Between a robot's shoulder and elbow, one arm on one side carries everything beyond it. Datum: shoulder axis, x = 0 on the shoulder reducer's flange, x positive toward the robot's middle.
- Shoulder reducer: body 250 mm, reaching 48.5 mm behind its flange; 24 M10 screws on 278 mm.
- Elbow reducer: parallel axis 770 mm away, flange at x = −60, body 190 mm reaching 40 mm in; 16 M10 screws on 212 mm. Its oil must stay in.
- A 35 mm cable harness enters at the shoulder and leaves just below the elbow, through a 64 mm grommet.
- Two hose clamps on the outer side, 165 and 640 mm up, each with two M6 screws 88 mm apart.
- Where the harness enters, an M8 earth stud and an M8 screw for the harness's clip. On the elbow's oil room, an M8 vent valve with a 15 mm collar, shut in service.
- End-stop blocks bolt on beside both flanges: 64 kN at 176 mm radius at the shoulder, 41 kN at 148 mm at the elbow.
- Peak moments: 11.2 kN m at the shoulder, 6 kN m at the elbow. 600 a year, coolant splash.

Stiffness decides here, because any bending shows at the tool. Ductile iron has over twice the modulus of aluminium, and the arm's weight sits close to the shoulder, where it costs little torque.

The arm is a closed hollow section with 20 mm walls, sand-cast on its side over three cores. At its slimmest it measures about 147 × 194 mm, and the full 11.2 kN m would give roughly 30 MPa. The harness runs through the hollow, from an open mouth at the shoulder to a 64 mm hole below the elbow. A web crosses the mouth.

Round hubs take the reducers. Each bore is deeper than the body it receives, by 0.5 mm at the shoulder and 3 mm at the elbow, and the elbow's has an O-ring groove. The vent valve on the elbow hub sits on a spot face, 18 mm across and 2 mm deep: the round cast surface falls away 0.24 mm under its 15 mm collar, and oil would pass its seal. At that depth the seat comes out flat even where the casting is 1 mm low. Both joint faces are milled in one clamping, which keeps the axes parallel. Pads beside the hubs hold the threads and dowel holes of the stop blocks.

The model, in CadQuery:

```python
"""Link arm. z runs from the shoulder axis (A2) up to the elbow axis (A3). x = 0 is the robot's middle, so the shoulder flange, the brief's datum, lies at x = -86."""

import math
import cadquery as cq


def polar(r, angle):
    return r * math.cos(math.radians(angle)), r * math.sin(math.radians(angle))


def ring(circle, count, first=0):
    return tuple(polar(circle / 2, first + 360 * k / count) for k in range(count))


def box_edge(x0, x1, y0, y1, r):
    return [(x0, y0, r), (x1, y0, r), (x1, y1, r), (x0, y1, r)]


def on_x(x, points):
    return [(x, y, z) for y, z in points]


def about(centre, points):
    return [(centre[0] + u, centre[1] + v) for u, v in points]


def across(y=0, z=0):
    """The plane whose normal is the line along x through (y, z)."""
    return cq.Plane((0, y, z), (0, 1, 0), (1, 0, 0))


def placed(plane, points):
    """Points that are laid out in a plane's coordinates."""
    return [plane.toWorldCoords(p).toTuple() for p in points]


RIGHT, LEFT, BACK = (1, 0, 0), (-1, 0, 0), (0, 1, 0)
PITCH = {3: 0.5, 4: 0.7, 5: 0.8, 6: 1, 8: 1.25, 10: 1.5, 12: 1.75, 16: 2, 20: 2.5}
TIGHT = 0.02
LEAD_IN = 0.5
CORD, CORD_GROOVE = 2, (3, 1.5)  # O-rings in faces, squeezed by a quarter: width and depth of the groove
ELBOW_RING_BORE = 190
DRAFT = 2
BUFFER = (48, 48, 48)
ELBOW_BUFFER = (40, 48, 24)
LINK_L = 770
LEAN = 30
# reducers; levels: case from, flange from, flange to, case to, end; case screws: circle, count, first angle
GEAR_2_BODY, GEAR_2_FLANGE, GEAR_2_LEVELS, GEAR_2_SCREWS = 250, 300, (6, 6, 46, 80, 92), (278, 24, 7.5)
GEAR_3_BODY, GEAR_3_FLANGE, GEAR_3_LEVELS, GEAR_3_SCREWS = 190, 234, (6, 6, 46, 74, 86), (212, 16, 0)
DOG_ANGLE = -20
BLOCK_ANGLE = -48  # on the link arm: the block of the A3 stop
BREATHER_X, BREATHER_WAY = -160, (40, 2.5, -178, -158)  # the oil room's way to it: cutter, depth, from, to
PIN_D = 16
PIN_L = 32
CLAMP_EARS = 44
A2_FACE = -40
DOG_R = GEAR_2_FLANGE / 2 + 2
DOG_SCREWS, DOG_PINS = (on_x(0, [(side * v, BUFFER[1] / 2) for side in (1, -1)]) for v in (41, 14))
LINK_ROWS = [(-138, -236, -128, 48), (-100, -247, -126, 106), (-50, -260, -122, 136), (0, -273, -116, 145), (90, -293, -100, 142),
             (150, -303, -94, 134),
             (190, -308, -116, 128), (240, -312, -138, 121), (300, -315, -146, 113), (390, -314, -149, 103), (490, -308, -150, 96),
             (600, -297, -150, 97),
             (690, -282, -150, 107), (770, -262, -150, 114), (820, -247, -150, 103), (858, -234, -151, 72), (880, -224, -153, 30)]
LINK_WALL, LINK_CREASE, LINK_ROOM = 20, 34, (-70, 800)
LINK_MOUTH = [(-149, -190), (-149, -32, 18), (-216, -32, 30), (-232, -70, 30), (-206, -190)]
LINK_A2_X, LINK_A2_BACK = A2_FACE - GEAR_2_LEVELS[2], -151
A3_FACE = -100
LINK_A3_X, LINK_A3_BACK = A3_FACE - GEAR_3_LEVELS[2], -216
END_PLAY = 3  # behind a reducer's last level; the shoulder reducer's cap takes 2.5 of it
LINK_EXIT = (745, 64)  # harness opening: z, diameter
LINK_PADS, LINK_PAD = [(-312, 165), (-298, 640)], (62, 24)
LINK_BOSSES = [(-321, 400), (-318, 475)]
LINK_LUG = ((-121, -109), 36, 4, 157)  # twin ribs on the hub: their x, half length, half width, radius
LINK_CLIP, CLIP_BOSS = cq.Plane((-171, *polar(139, 228)), (0, *polar(1, 15)), LEFT), (9, 28)  # on a cast boss: radius, height
LINK_WEB = (-88, 38, 22)  # across the mouth: z, height, thickness
DOG_PLACE = cq.Plane((LINK_A2_X, *polar(DOG_R, 90 + DOG_ANGLE)), RIGHT, (0, *polar(1, 90 + DOG_ANGLE)))
DOG_PAD = [(118, 70), (127, 172, 8), (0, 218, 6), (-40, 90)]
DOG_POCKET = (cq.Plane((-138, *polar(168, 80)), (0, *polar(1, 170)), RIGHT), 110, 36, 16, 40)  # cored out behind that pad
BLOCK_R = GEAR_3_FLANGE / 2 + 7
BLOCK_HALF = 17
BLOCK_TIP = BLOCK_R + ELBOW_BUFFER[1]
BLOCK_PIN = (polar((BLOCK_R + BLOCK_TIP) / 2, BLOCK_HALF)[0], 0)
BLOCK_SCREWS = about(BLOCK_PIN, ring(36, 2, 90))
BLOCK_PLACE = cq.Plane((LINK_A3_X, 0, LINK_L), (0, *polar(1, 90 + BLOCK_ANGLE)), RIGHT)
BLOCK_PAD = [(112, 8), (161, 76, 8), (92, 150, 8), (0, 153), (-44, 102), (0, 8)]
# like holes: their mouths, the way out of the metal, diameter, depth, kind, and a counterbore (diameter, depth)
LINK_HOLES = {
    "A2": (on_x(LINK_A2_X, ring(*GEAR_2_SCREWS)), RIGHT, 10, 23, "tapped"),
    "A3": (on_x(LINK_A3_X, about((0, LINK_L), ring(*GEAR_3_SCREWS))), RIGHT, 10, 19, "tapped"),
    "clamps": ([(x, side * CLAMP_EARS, z) for x, z in LINK_PADS for side in (1, -1)], LEFT, 6, 12, "tapped"),
    "breather": (on_x(BREATHER_X, about((0, LINK_L), [polar(GEAR_3_FLANGE / 2 + 1, 90 + LEAN)])), (0, *polar(1, 90 + LEAN)), 8,
                 (GEAR_3_FLANGE - GEAR_3_BODY) / 2, "tapped through", (18, 2)),  # a spot face seats the valve's collar
    "dog screws": (placed(DOG_PLACE, DOG_SCREWS), RIGHT, 16, 30, "tapped"),
    "dog dowels": (placed(DOG_PLACE, DOG_PINS), RIGHT, PIN_D - TIGHT, PIN_L / 2, "reamed"),
    "block screws": (placed(BLOCK_PLACE, BLOCK_SCREWS), RIGHT, 12, 25, "tapped"),
    "block dowel": (placed(BLOCK_PLACE, [BLOCK_PIN]), RIGHT, PIN_D - TIGHT, PIN_L / 2, "reamed"),
    "earth": (on_x(LINK_MOUTH[0][0], [polar(139, 213)]), LEFT, 8, 16, "tapped"),
    "clip": ([LINK_CLIP.origin.toTuple()], LEFT, 8, 17, "tapped"),
}


def outline(points, plane="XY", offset=0):
    """A closed wire from corners (x, y) or (x, y, radius)."""
    spots, runs = [cq.Vector(*p[:2]) for p in points], []
    for k, p in enumerate(points):
        here = spots[k]
        if len(p) < 3 or not p[2]:
            runs.append([here])
            continue
        a, b = (spots[k - 1] - here).normalized(), (spots[(k + 1) % len(spots)] - here).normalized()
        half = math.acos(a.dot(b)) / 2
        runs.append([here + a * (p[2] / math.tan(half)), here + (a + b).normalized() * (p[2] / math.sin(half) - p[2]),
                     here + b * (p[2] / math.tan(half))])
    wire = cq.Workplane(plane).workplane(offset=offset).moveTo(runs[0][0].x, runs[0][0].y)
    for k, run in enumerate(runs):
        if k:
            wire = wire.lineTo(run[0].x, run[0].y)
        if len(run) == 3:
            wire = wire.threePointArc((run[1].x, run[1].y), (run[2].x, run[2].y))
    return wire.close()


def loft(outlines, ruled=False):
    return cq.Workplane(obj=cq.Solid.makeLoft([o.val() for o in outlines], ruled))


def solid_of(side, plane):
    """Revolves a side line of (radius, height) about the plane's normal, filled in to the axis."""
    upright = cq.Plane(plane.origin, plane.xDir, plane.yDir * -1)
    return outline([(0, side[0][1]), *side, (0, side[-1][1])], upright).revolve(360, (0, 0), (0, 1))


def bore(d, mouth, floor, plane):
    """A seat with a lead-in chamfer at its mouth."""
    inward = math.copysign(LEAD_IN, floor - mouth)
    return solid_of([(d / 2 + LEAD_IN, mouth), (d / 2, mouth + inward), (d / 2, floor)], plane)


def pad(plane, half_x, half_y, depth, spread=0.12):
    """An oval cast pad whose face is the plane, spreading toward its root."""
    return (
        cq.Workplane(plane)
        .ellipse(half_x, half_y)
        .workplane(offset=-depth)
        .ellipse(half_x + spread * depth, half_y + spread * depth)
        .loft()
    )


def block(plane, length, width, corner, depth):
    """An oblong cast block whose face is the plane, with draft toward its root."""
    by = depth * math.tan(math.radians(DRAFT))
    return loft([outline(box_edge(-length / 2 - g, length / 2 + g, -width / 2 - g, width / 2 + g, corner + g), plane, -down)
                 for down, g in ((0, 0), (depth, by))], ruled=True)


def drills(points, way, d, depth, kind, sink=(0, 0)):
    """Tools for a set of holes. Threads are plain at their major diameter, with the tap drill running on below."""
    r, (sink_d, sink_depth), pitch = d / 2, sink, PITCH.get(d, 0)
    side = [(sink_d / 2, 0), (sink_d / 2, -sink_depth)] if sink_depth else []
    side += [(r, -sink_depth), (r, -depth - ("through" in kind))]
    if kind == "tapped":
        side += [(r - pitch / 2, -depth), (r - pitch / 2, -depth - 2 * pitch)]
    tool = solid_of([*side], cq.Plane.XY()) if not sink_depth else outline(
        [(0, 0), *side, (0, side[-1][1])], "XZ").revolve(360, (0, 0), (0, 1))
    return [tool.val().moved(cq.Location(cq.Plane(at, normal=way))) for at in points]


def eased(rows, count):
    """Rows at even steps, on curves that pass through the given ones without overshoot."""
    steps = [math.hypot(b[0] - a[0], max(abs(v - u) for u, v in zip(a[1:], b[1:]))) for a, b in zip(rows, rows[1:])]
    rates = [[(v - u) / h for u, v in zip(a, b)] for a, b, h in zip(rows, rows[1:], steps)]
    slopes = [rates[0], *([2 * p * q / (p + q) if p * q > 0 else 0 for p, q in zip(a, b)] for a, b in zip(rates, rates[1:])), rates[-1]]
    starts, out = [0], []
    for h in steps:
        starts.append(starts[-1] + h)
    for i in range(count):
        s = i * starts[-1] / (count - 1)
        k = min(sum(start <= s for start in starts), len(steps)) - 1
        t, h = (s - starts[k]) / steps[k], steps[k]
        out.append([(1 + 2 * t) * (1 - t) ** 2 * a + t * (1 - t) ** 2 * h * p + t * t * (3 - 2 * t) * b + t * t * (t - 1) * h * q
                    for a, b, p, q in zip(rows[k], rows[k + 1], slopes[k], slopes[k + 1])])
    return out


def link_section(z, outer, inner, half):
    """Crowned on the outer side, with a crease and a bevel toward the inner side."""
    side = [(inner - 2, 0.55 * half, 0.2 * half), (inner - LINK_CREASE * min(half / 95, 1), half, 0.13 * half),
            (outer + 0.12 * half, 0.86 * half, 0.26 * half)]
    return outline([(inner, 0), *side, (outer, 0), *((x, -y, r) for x, y, r in reversed(side))], offset=z)


def clip_boss():
    r, height = CLIP_BOSS
    return solid_of([(r + 1, -height), (r, 0)], LINK_CLIP)


def link_skin():
    skin = (
        loft([link_section(*row) for row in eased(LINK_ROWS, 36)])
        .union(clip_boss())
        .union(solid_of([(GEAR_2_FLANGE / 2, LINK_A2_X), (GEAR_2_FLANGE / 2, LINK_A2_BACK, 8)], across()))
        .union(solid_of([(GEAR_3_FLANGE / 2 + 1, LINK_A3_X), (GEAR_3_FLANGE / 2 + 1, LINK_A3_BACK, 16), (60, LINK_A3_BACK - 12)],
                        across(0, LINK_L)))
    )
    for x, z in LINK_PADS:
        skin = skin.union(pad(cq.Plane((x, 0, z), BACK, LEFT), *LINK_PAD, 22))
    for x, z in LINK_BOSSES:
        skin = skin.union(solid_of([(17, x + 18), (13, x + 1, 4), (1, x)], across(0, z)))
    ribs, half_l, half_w, r = LINK_LUG
    for x in ribs:
        place = cq.Plane((x, *polar(r, 180 + LEAN)), (0, *polar(1, 90 + LEAN)), (0, *polar(1, 180 + LEAN)))
        skin = skin.union(pad(place, half_l, half_w, 14))
    skin = skin.union(outline(DOG_PAD, across(), LINK_A2_X).extrude(-56))
    return skin.union(loft([outline([[share * v for v in corner] for corner in BLOCK_PAD], across(0, LINK_L), LINK_A3_X - back)
                            for back, share in ((0, 1), (34, 1), (62, 0.68))], ruled=True))


def link_room():
    """The harness runs through it, from the mouth at the shoulder to the opening at the elbow."""
    rows = [(z, outer + LINK_WALL, min(inner, LINK_ROWS[8][2]) - LINK_WALL, half - LINK_WALL)
            for z, outer, inner, half in eased(LINK_ROWS, 60) if LINK_ROOM[0] < z < LINK_ROOM[1]]
    return (
        loft([link_section(*row) for row in eased(rows, 18)])
        .cut(solid_of([(GEAR_3_FLANGE / 2, LINK_A3_X), (GEAR_3_FLANGE / 2, A3_FACE - GEAR_3_LEVELS[4] - END_PLAY - 14, 10)],
                      across(0, LINK_L)))
        .union(outline(LINK_MOUTH, "XZ").extrude(GEAR_2_FLANGE / 2 + 15, both=True))
        .union(cq.Workplane("YZ", origin=(-330, 0, LINK_EXIT[0])).circle(LINK_EXIT[1] / 2).extrude(100))
        .union(block(*DOG_POCKET))
        .cut(cq.Workplane("YZ", origin=(0, 0, LINK_WEB[0])).slot2D(*LINK_WEB[1:], 90).extrude(LINK_ROWS[3][1]))
        .cut(clip_boss())
    )


link = link_skin().cut(link_room())

# seats that centre the reducers; the elbow's is sealed and begins below an O-ring
elbow_floor = A3_FACE - GEAR_3_LEVELS[4] - END_PLAY
link = (
    link.cut(bore(GEAR_2_BODY, LINK_A2_X, A2_FACE - GEAR_2_LEVELS[4] - END_PLAY, across()))
    .cut(bore(GEAR_3_BODY, LINK_A3_X, elbow_floor, across(0, LINK_L)))
    .cut(bore(GEAR_3_BODY, LINK_A3_X - CORD_GROOVE[1], elbow_floor, across(0, LINK_L)))
)

cutter, depth, x0, x1 = BREATHER_WAY
way_y, way_z = polar((GEAR_3_BODY - cutter) / 2 + depth, 90 + LEAN)
link = link.cut(cq.Workplane("YZ", origin=(x0, way_y, LINK_L + way_z)).circle(cutter / 2).extrude(x1 - x0))

groove_r = (ELBOW_RING_BORE + CORD) / 2
link = link.cut(
    cq.Workplane("YZ", origin=(LINK_A3_X, 0, LINK_L))
    .circle(groove_r + CORD_GROOVE[0] / 2)
    .circle(groove_r - CORD_GROOVE[0] / 2)
    .extrude(-CORD_GROOVE[1])
)

link = link.cut(cq.Workplane().newObject([tool for holes in LINK_HOLES.values() for tool in drills(*holes)]))

result = link
```
